The thumb of our prosthetic hand swings on a fixed post and locks in two positions. This part sits in the top of the thumb's clear resin base and does the locking; 40 a year.

Datum: its top face on the post's axis, x toward the thumb. Three fixed steel pins, 1.5 mm thick on a 4 mm radius, point down from a cap and reach 2.7 mm below the datum. Seen from the thumb, they stand at 110, 230 and 350° in the first position and at 178, 298 and 58° in the second. To swing, the wearer pushes the thumb down 1.9 mm, and the swing must end exactly over each position. The post is 5 mm thick here. With the thumb up, it steps out to 6 mm at 4.9 mm below the datum, and this part's underside lands on that shoulder to end the push.

The lock holds 1.6 N m. The base is 12.4 mm round at this height, with the thumb's arm continuing along x. It has 3 mm of depth to give.

Each pin carries 1.6 N m / (3 × 4 mm) = 133 N on a very small area. Resin would crush, so the plate is milled from stainless steel 303, 3 mm thick.

Six through holes of 1.55 mm give the two positions. Three arc slots join them in pairs, 1.6 mm wide and 1.1 mm deep. With the thumb pushed down, the pins still reach 0.8 mm into the plate. They run along the slots without touching the floor, and the slot ends stop the swing right over the holes.

Below the slots each pin stands in 1.6 mm of full wall, so the pressure is 133 / (1.5 × 1.6) = 55 MPa.

The disc is 11 mm across, which leaves 0.7 mm outside the holes and as much between them and the 5.03 mm bore. A rounded tail reaches 11.5 mm along x into the thumb's arm. It keys the plate, so the bond needn't carry the torque alone.

CAD program (build123d, mm):

```python
"""Lock plate."""

import math
from build123d import *

REAMED = 0.03  # on the diameter of a reamed seat
SWIVEL_POSE = 20
SWIVEL_OPPOSED = 88
SWIVEL_RANGE = (SWIVEL_POSE, SWIVEL_OPPOSED)
NECK_D = 5
LOCK_R = 4
LOCK_PINS = (90, 210, 330)
LOCK_PLATE_D, LOCK_PLATE_T, LOCK_TAIL, LOCK_TAIL_R, LOCK_HOLE, LOCK_SLOT, LOCK_SLOT_W = 11, 3, 9, 2.5, 1.55, 1.1, 1.6


def polar(r, angle, at=(0, 0)):
    return at[0] + r * math.cos(math.radians(angle)), at[1] + r * math.sin(math.radians(angle))


def lobes(plane, *circles):
    """The outline round circles (centre, radius), as a belt lies round pulleys."""
    with BuildSketch(plane) as outline:
        for centre, radius in circles:
            with Locations(centre):
                Circle(radius)
        make_hull()
    return outline.sketch


def lock_outline(z, grow=0):
    """The tail keys the lock plate into the thumb's base."""
    return lobes(Plane.XY.offset(z), ((0, 0), LOCK_PLATE_D / 2 + grow), ((LOCK_TAIL, 0), LOCK_TAIL_R + grow))


with BuildPart() as plate:
    extrude(lock_outline(0), amount=-LOCK_PLATE_T)
    Hole((NECK_D + REAMED) / 2)
    with BuildSketch():  # each slot ends over a hole
        for at in LOCK_PINS:
            SlotArc(Edge.make_circle(LOCK_R, start_angle=at + SWIVEL_POSE, end_angle=at + SWIVEL_OPPOSED), LOCK_SLOT_W)
    extrude(amount=-LOCK_SLOT, mode=Mode.SUBTRACT)
    with Locations(*(polar(LOCK_R, at + setting) for at in LOCK_PINS for setting in SWIVEL_RANGE)):
        Hole(LOCK_HOLE / 2)

result = plate.part
```
